Past ±140° a robot's shoulder must land softly before metal meets metal. One pad at each end of a block on the arm does this.

- Seat on the block: flat but for its rounded corners, 32 mm wide and 22 mm high above a metal land, with one M3 thread 7 mm deep, centred in the width and 10 mm above the land.
- Opposite face: a fixed steel post, 25 mm wide, that covers the lowest 20 mm of the seat's height. At first contact the two faces are parallel and 15 mm apart.
- Metal meets 3° later, at 89 mm from the axis.
- The drive can press with 304 N m.
- The fastener may never touch the post.
- Pads are renewed after a crash. Yearly need: 1,000.

The pad has to carry 304 N m / 0.089 m = 3.4 kN, and still give way by 3° x 89 mm = 4.7 mm before metal meets. Rubber would be too soft for that pressure in so small a space. I use cast polyurethane of 60 Shore D, sawn from bar and drilled, so there is no mould to pay for.

It is 22 mm wide, which stays 1.5 mm inside the post's edges, and 20 mm high, the height that the post covers. Less the screw hole, 407 mm² carries about 8 MPa. The thickness is the 15 mm gap.

One M3 screw holds it. The head sits on a 4 mm web at the bottom of a 6.5 mm hole, and its top is about 5.7 mm above the seat. Crushed by 4.7 mm, the pad is still 10.3 mm thick, so the head stays buried.

CAD program (CadQuery, mm):

```python
"""Stop bumper."""

import cadquery as cq

J1_BUMPER = (22, 20, 15)  # w, h, t
BUMPER_SINK = 6.5
BUMPER_WEB = 4
CLEAR = {3: 3.4, 4: 4.5, 5: 5.5, 6: 6.6, 8: 9}

w, h, t = J1_BUMPER

pad = (
    cq.Workplane("XY")
    .box(w, h, t, centered=(True, True, False))
    .faces(">Z")
    .workplane()
    .cboreHole(CLEAR[3], BUMPER_SINK, t - BUMPER_WEB)
)

result = pad
```
